This bracket plugs into a toy spaceship's port side and carries the folding wing. Datum: hinge axis; x outboard, y aft, z up, in mm.

- Hull: side at x −6.8. Its socket is centred on y 4.5, z −4.3, 10.2 wide at the foot and 5.8 high, narrowing 0.6 degrees per side inward, 12.6 deep. Its sides lean in 5 degrees toward the top, and its mouth flares by 0.5 all round. Guides stand at x −19 to −15.4 and −10.6 to −6.8. Sprung ridges at x −13 press on both sides and want to sit 0.7 deep in grooves with a 35-degree holding ramp.
- Wing: a 3.2 mm barrel, y −17.2 to 8.2, with a 4 mm front journal, y −14.85 to −9.85, and a 3 × 1.5 O-ring at y −15.6. Level, its root rests at z −2.1, y −9.85 to 4.95. Folded 92 degrees, a heel of radius 5.65, y −8.6 to 0.4, must stop at x 3.2.
- Upper half: sits on z 0, with 2 mm posts at (0, 10.3), (−3.9, −11.7), (0, −20.2), headed 2.4 below.

Load: 10 N down at x 40.8. Quantity: 50,000 a year.

Both wing stops and the plug meet in this piece, so it is built as one deep box with a peg on its side, injection moulded in ABS.

The peg is 10 by 5.6 mm and 12.2 mm long, with 0.6 degrees of taper to suit the socket and a chamfered tip to find it. Two slots core it and leave a 1.7 mm floor, so it doesn't sink. About 33 mm³ of section modulus remains. The tip load acts some 49 mm out from the outer guide: 10 × 49 / 33 = 15 MPa, well below the yield of ABS near 40. A 0.45 mm chamfer strengthens the root. The grooves for the hull's ridges run vertically, so they draw with the mould.

The box is 7.1 mm deep. Its upper edge at z −2.1 carries the level wing out to x 5.6. Inside, a round hollow lets the heel swing, and a wall 2.4 mm thick stops it at x 3.2. The holes for the posts end 2.4 mm down in wider seats for the heads.

The part in CadQuery (millimetres):

```python
"""Port carrier base."""

import math
import cadquery as cq

WALL = 1.7
DRAFT = 1
PLAY = 0.1  # small clearances and overcuts
SLIP = 0.15  # clearance of faces that only locate, and of solvent-bonded pins
RUN = 0.2  # clearance of pins and pegs that move, on the diameter
FLANK = 18.2  # half width of the hull between the wings
SHOULDER = 19.5  # half width of the hull at its shoulder
PEG_Y, PEG_W, PEG_Z, PEG_L, PEG_LEAN, PEG_TAPER, PEG_LEAD = 4.5, 10, (-7.1, -1.5), 12.2, 5, 0.6, (1.2, 0.8)
PEG_CORE, PEG_ROOT, MOUTH_LEAD = (0.7, 2.5), 0.45, 0.6
CLICK_X = 12
CLICK_DEPTH, CLICK_PRELOAD, CLICK_CREST, CLICK_RAMP, CLICK_LEAD = 0.7, 0.15, 0.6, 35, 30
CANNON_X = 25
ROOT_X = FLANK + 0.05 - CANNON_X
BARREL_D, BARREL_GAP, BARREL_Y = 3.2, 0.11, (-17.2, 8.2)
JOURNAL_D = 4  # of the front pin, whose shoulder places the friction ring
ORING_Y = -15.6
GROOVE_D, GROOVE_W, GROOVE_MOUTH = 5.6, 2, 6.4  # it squeezes the ring by a fifth, but opens at the split and so can't nip it
HEEL_R, HEEL_L, HEEL_Z, HEEL_Y, HEEL_GAP = 5.65, 5, (-3.2, -0.2), (-8.6, 0.4), 0.25
CAP_R, CAP_Y, NECK_Y = 3.2, (6.5, 12.7), (-13.6, -10)
CONE_R, CONE_TIP_R, CONE_TIP_Y, NIPPLE_R = 4.5, 2, -28, 1.6
CONE_RIB = [(1.1, 4.5, -17.5), (0.8, 3.5, -21.3)]  # width, height and front end of the ribs on the cone
TAB_X, TAB_Y = 4.8, 5.3
PLATE_REAR, PLATE_KINK = 10.2, (-6.9, -13.4)
PLATE_ROOT = [(ROOT_X, PLATE_REAR), (ROOT_X, PLATE_KINK[0]), (SHOULDER + 0.2 - CANNON_X, PLATE_KINK[1])]
TROUGH_X, TROUGH_Y, TROUGH_H = (-2.4, 5.6), (-10.4, 6.7), -PEG_Z[0]  # the box under plate and spar
TROUGH_CELLS = [(-5, -3, 2.4, 7.8), (-1.4, 3.4, 2.4, 4.8)]
STAKES, STAKE_D, STAKE_GRIP, STAKE_HEAD = [(0, 10.3), (-3.9, -11.7), (0, -20.2)], 2, 2.4, (3.3, 0.9)  # heat-staked posts shut the carrier
SPAR_Z = (-2.1, 1.1)


def both(half):
    """A whole outline from its +x half."""
    return [*half, *flipped(half)]


def flipped(points):
    return [(-x, y) for x, y in reversed(points)]


def box(x0, x1, y0, y1):
    return [(x0, y0), (x1, y0), (x1, y1), (x0, y1)]


def grown(points, by):
    """A polygon with every side moved out by the same amount."""
    turn = math.copysign(1, sum(a[0] * b[1] - b[0] * a[1] for a, b in zip(points, points[1:] + points[:1])))
    moved = []
    for before, at, after in zip(points[-1:] + points[:-1], points, points[1:] + points[:1]):
        n, m = (cq.Vector(b[1] - a[1], a[0] - b[0], 0).normalized() * turn for a, b in ((before, at), (at, after)))
        shift = (n + m) * (by / (1 + n.dot(m)))
        moved.append((at[0] + shift.x, at[1] + shift.y))
    return moved


def tan(angle):
    return math.tan(math.radians(angle))


def outline(points, z, radius=0.0):
    """A closed wire at height z."""
    wire = cq.Wire.makePolygon([cq.Vector(x, y, z) for x, y in points], close=True)
    return wire.fillet2D(radius, wire.Vertices()) if radius else wire


def loft(sections):
    return cq.Workplane(obj=cq.Solid.makeLoft(sections, True))


def pad(points, z0, z1, draft=0.0, radius=0.0):
    """An outline drawn from z0 to z1, narrowing by the draft."""
    if not draft:
        return cq.Workplane("XY", origin=(0, 0, z0)).polyline(points).close().extrude(z1 - z0)
    lean = abs(z1 - z0) * tan(draft)
    return loft([outline(points, z0, radius), outline(grown(points, -lean), z1, radius)])


def post(x, y, d, z0, z1, draft=DRAFT / 2):
    """A round boss or core pin, d across at z1 and wider toward z0."""
    wide = d + 2 * abs(z1 - z0) * tan(draft)
    return (
        cq.Workplane("XZ", origin=(x, y, 0))
        .polyline([(0, z0), (wide / 2, z0), (d / 2, z1), (0, z1)])
        .close()
        .revolve(360, (0, 0, 0), (0, 1, 0))
    )


def rib(points, tip, root):
    """A rib with that outline at its tip, drafted toward its root."""
    return pad(points, tip, root, -DRAFT * 0.6)


def bar(points, x0, x1):
    """A (y, z) profile drawn along x."""
    return cq.Workplane("YZ", origin=(x0, 0, 0)).polyline(points).close().extrude(x1 - x0)


def beam(points, y0, y1):
    """An (x, z) profile drawn along y."""
    return cq.Workplane("XZ", origin=(0, y0, 0)).polyline(points).close().extrude(y0 - y1)


def turned(points, angle=360):
    """A (radius, y) profile revolved about the y axis; 180 degrees give its lower half."""
    return cq.Workplane("XY").polyline(points).close().revolve(angle, (0, 0, 0), (0, 1, 0))


def rod(r, y0, y1):
    return turned(box(0, r, y0, y1))


def peg_section(depth, grow=0.0):
    """The wing peg's outline so far inside the flank, in the carrier's frame. It is widest at its foot."""
    grow -= depth * tan(PEG_TAPER)
    half, low, high = PEG_W / 2 + grow, PEG_Z[0] - grow, PEG_Z[1] + grow
    points = both([(half, low), (half - (high - low) * tan(PEG_LEAN), high)])
    return cq.Wire.makePolygon([cq.Vector(ROOT_X - depth, PEG_Y + y, z) for y, z in points], close=True)


def click_ridge(crest, base, ramp):
    """A detent's ridge along its travel, from the ramp that holds over the crest to the lead-in; the second number falls toward the crest."""
    rise = base - crest
    return [(-CLICK_CREST / 2 - rise / tan(ramp), base), (-CLICK_CREST / 2, crest), (CLICK_CREST / 2, crest), (CLICK_CREST / 2 + rise / tan(CLICK_LEAD), base)]


def click_notch(crest, base, ramp):
    """The notch for such a ridge. It touches only the ramp that holds, and keeps the leaf bent by its preload."""
    hold, low, far, lead = click_ridge(crest + CLICK_PRELOAD, base, ramp)
    deeper = CLICK_PRELOAD + 0.05
    return [hold, (low[0] + deeper / tan(ramp), low[1] - deeper), (far[0] + 0.2, far[1] - deeper), (lead[0] + 0.2 + deeper / tan(CLICK_LEAD), base)]


PEG_SIDE = PEG_W / 2 - (FLANK - CLICK_X) * tan(PEG_TAPER)  # half width of the peg at the leaves
CLICK_TIP = PEG_SIDE - CLICK_DEPTH - CLICK_PRELOAD


def cannon_half():
    """The lower half of the cone, its neck and the rear cap, with the plate that joins them."""
    cone = [(0, NECK_Y[1]), (CAP_R, NECK_Y[1] - 0.06), (CAP_R, NECK_Y[0] + 0.2), (CONE_R, NECK_Y[0] - 0.1), (CONE_TIP_R, CONE_TIP_Y), (0, CONE_TIP_Y - 0.1)]
    cap = [(0, CAP_Y[0]), (CAP_R - 0.3, CAP_Y[0] + 0.06), (CAP_R, CAP_Y[0] + 0.4), (CAP_R, CAP_Y[1] - 0.5), (CAP_R - 0.4, CAP_Y[1] - 0.06), (0, CAP_Y[1])]
    nipple = cq.Workplane("XY", origin=(0, CONE_TIP_Y - 0.3, 0)).sphere(NIPPLE_R, angle2=0)
    half = turned(cone, 180).union(nipple).union(turned(cap, 180))
    for w, high, front in CONE_RIB:
        ridge = [(1, NECK_Y[0] - 0.2), (CONE_R - 0.1, NECK_Y[0] - 0.2), (high, front + 0.4), (high - 0.5, front), (1, front)]
        half = half.union(bar([(y, -r) for r, y in ridge], -w / 2, w / 2))
        for points in (ridge, flipped(ridge)):
            half = half.union(pad(points, 0, -w / 2))
    edge = -BARREL_D / 2 - BARREL_GAP
    plate = [*PLATE_ROOT, (TAB_X, PLATE_KINK[1]), (TAB_X, NECK_Y[1] - 0.1), (edge, NECK_Y[1] - 0.1), (edge, CAP_Y[0] + 0.1), (-edge, CAP_Y[0] + 0.1),
             (-edge, TAB_Y), (TAB_X, TAB_Y), (TAB_X, CAP_Y[1] - 0.3), (0, CAP_Y[1] - 0.3), (0, PLATE_REAR)]
    return half.union(pad(plate, 0, -WALL, 2))


def cannon_room():
    """The two journals and the groove for the friction ring."""
    rear, front, shoulder = (BARREL_D + RUN) / 2, (JOURNAL_D + RUN) / 2, ORING_Y + GROOVE_W / 2
    r, angle = GROOVE_D / 2, math.acos(GROOVE_D / GROOVE_MOUTH)
    x, z = r * math.cos(angle), r * math.sin(angle)
    groove = (
        cq.Workplane("XZ", origin=(0, shoulder, 0))
        .moveTo(x, -z)
        .lineTo(GROOVE_MOUTH / 2, 0)
        .lineTo(x, z)
        .threePointArc((0, r), (-x, z))
        .lineTo(-GROOVE_MOUTH / 2, 0)
        .lineTo(-x, -z)
        .threePointArc((0, -r), (x, -z))
        .close()
        .extrude(GROOVE_W)
    )
    return [rod(front, ORING_Y, NECK_Y[1] + 2 * SLIP), groove, rod(rear, BARREL_Y[0] - 0.5, ORING_Y) if not PLAY else rod(rear + PLAY, BARREL_Y[0] - 0.5, ORING_Y),
            rod(rear, TAB_Y - PLAY, BARREL_Y[1] + SLIP)]


def carrier_base_rooms():
    """Journals, the room of spar and heel, the holes for the posts, and the cores of peg and trough."""
    floor, reach, gap = WALL - TROUGH_H, HEEL_R + HEEL_GAP, BARREL_D / 2 + BARREL_GAP
    stop = -HEEL_Z[0]
    heel = turned(box(0, reach, HEEL_Y[0] - 0.4, HEEL_Y[1] + 0.4), 180).intersect(
        rib(box(-HEEL_L - HEEL_GAP, stop, HEEL_Y[0] - 0.3, HEEL_Y[1] + 0.3), -reach, 0))
    return [*cannon_room(), heel, rod(gap, NECK_Y[1], TAB_Y), pad(box(0, 2 * TROUGH_X[1], NECK_Y[1], TAB_Y), 0, SPAR_Z[0]),
            *[pad(box(ROOT_X - PEG_L + WALL, ROOT_X - 0.2, PEG_Y + way * PEG_CORE[0], PEG_Y + way * PEG_CORE[1]), 0, floor, DRAFT, 0.5) for way in (-1, 1)],
            *[pad(box(*cell), 0, floor, DRAFT, 0.5) for cell in TROUGH_CELLS],
            *[post(x, y, STAKE_D + SLIP, 0, -STAKE_GRIP) for x, y in STAKES],
            *[post(x, y, STAKE_D, 0, -0.3, 45) for x, y in STAKES]]


def make_port_carrier_base():
    (inner, outer), (front, rear), (run, lead) = TROUGH_X, TROUGH_Y, PEG_LEAD
    tip, lean = ROOT_X - PEG_L, (PEG_Z[1] - PEG_Z[0]) * tan(PEG_LEAN)
    slant = (PLATE_ROOT[2][0] - ROOT_X) / (PLATE_KINK[1] - PLATE_KINK[0])
    trough = [*PLATE_ROOT[:2], (ROOT_X + slant * (front - PLATE_KINK[0]), front), (TAB_X - 0.2, front), (outer, front + 1), (outer, TAB_Y - 1),
              (TAB_X - 0.2, TAB_Y), (TAB_X - 0.2, rear), (inner, rear), (inner, PLATE_REAR)]
    base = (
        cannon_half()
        .union(pad(trough, 0, -TROUGH_H, DRAFT))
        .union(pad(box(ROOT_X - 0.08, ROOT_X + 1, PEG_Y - PEG_W / 2 - 2, PLATE_REAR - SLIP), -TROUGH_H, 0, DRAFT * 0.6))  # shoulder
        .union(loft([peg_section(-0.5), peg_section(PEG_L - run), peg_section(PEG_L, -lead)]))
        .union(loft([peg_section(-0.2, PEG_ROOT), peg_section(0.1, PEG_ROOT), peg_section(MOUTH_LEAD + 0.2, -0.05)]))  # chamfer at the peg's root
        .cut(pad(box(tip, 0, -PEG_W, 2 * PEG_W), -TROUGH_H, -TROUGH_H - 1))
        .cut(beam([(tip - 1, 0), (tip + 0.12, 0), (tip, -TROUGH_H), (tip - 1, -TROUGH_H)], -PEG_W, PEG_W))  # draft on its tip
    )
    for way in (-1, 1):  # grooves for the leaves
        groove = [(CLICK_X - CANNON_X + x, PEG_Y + way * y) for x, y in click_notch(CLICK_TIP, PEG_SIDE + 0.3, CLICK_RAMP)]
        base = base.cut(loft([outline([(x, y - way * shift) for x, y in groove], z) for z, shift in zip(PEG_Z, (-0.03, lean))]))
    for x, y in STAKES:
        base = base.union(post(x, y, STAKE_D + 1.4, 0, -STAKE_GRIP))
        base = base.cut(post(x, y, STAKE_HEAD[0] + 0.3, -TROUGH_H, -STAKE_GRIP))
    for room in carrier_base_rooms():
        base = base.cut(room)
    return base


result = make_port_carrier_base()
```
